A capsule slip ring has to hang centrally under a hollow spindle. Design its carrier, five a year.

Datum is the lower face of the spindle's housing, up positive. The housing has a 29 mm bore, 11 mm deep, and four M3 threads on a 40 mm circle. The slip ring has a 12.5 mm body, 15 mm long, below a flange 24 mm across and 1.5 thick; three 2.2 mm holes lie on an 18.5 mm circle. The flange's underside belongs at 0.

Two keys on the ring's rotor, reaching 9 mm from the axis and up to +6.5, enter a slot in the spindle's end, which is 20 mm across and lies at +4. They must not be knocked sideways while the carrier goes on from below. A motor stands 36.5 mm from the axis. The only load is the ring's slight drag.

The delicate moment is fitting, so the carrier has to be centred before the keys arrive. A spigot of 28.97 mm enters the housing's bore for 6 mm, while the keys engage only over the last 2.5 mm. By then the carrier can only turn and rise.

One turned piece of 6061 does it: a 48 mm disc, 4 mm thick, with the spigot on top. Inside the spigot a 25 mm recess clears the slip ring's flange, the keys and the spindle's end, and leaves a 2 mm wall. The ring's body is located in a 12.55 mm bore, cut in the same chucking as the spigot, so the two are concentric. Four 3.4 mm holes take the housing's screws; three M2 threads hold the flange. A 0.8 mm lead-in helps the spigot find its bore from below.

The part in CadQuery (millimetres):

```python
"""Slip ring plate. z counts from the disc's lower face, 4 mm below the brief's datum."""

import cadquery as cq

RING_PCD = 18.5
RING_HOLE = 12.55
HOUSING_PCD = 40
RING_PLATE_T = 4
DISC_D = 48
SPIGOT_D = 28.97  # 29 f7 in the spindle housing
SPIGOT_LEAD = 0.8
RECESS_D = 25
LENGTH = 10
EDGE = 0.3
CLEAR = {2: 2.4, 2.5: 2.9, 3: 3.4, 4: 4.5}

# Points (radius, z) of the half section, with a lead-in on every edge that stands out
half_section = [
    (DISC_D / 2 - EDGE, 0),
    (DISC_D / 2, EDGE),
    (DISC_D / 2, RING_PLATE_T - EDGE),
    (DISC_D / 2 - EDGE, RING_PLATE_T),
    (SPIGOT_D / 2, RING_PLATE_T),
    (SPIGOT_D / 2, LENGTH - SPIGOT_LEAD),
    (SPIGOT_D / 2 - SPIGOT_LEAD, LENGTH),
    (RECESS_D / 2 + EDGE, LENGTH),
    (RECESS_D / 2, LENGTH - EDGE),
    (RECESS_D / 2, RING_PLATE_T),
    (RING_HOLE / 2 + EDGE, RING_PLATE_T),
    (RING_HOLE / 2, RING_PLATE_T - EDGE),
    (RING_HOLE / 2, EDGE),
    (RING_HOLE / 2 + EDGE, 0),
]

housing_screws = (
    cq.Workplane("XY")
    .polarArray(HOUSING_PCD / 2, 45, 360, 4)
    .circle(CLEAR[3] / 2)
    .extrude(LENGTH)
)
ring_screws = (
    cq.Workplane("XY")
    .polarArray(RING_PCD / 2, 30, 360, 3)
    .circle(2 / 2)
    .extrude(LENGTH)
)

plate = (
    cq.Workplane("XZ")
    .polyline(half_section)
    .close()
    .revolve(360, (0, 0, 0), (0, 1, 0))
    .cut(housing_screws)
    .cut(ring_screws)
)

result = plate
```
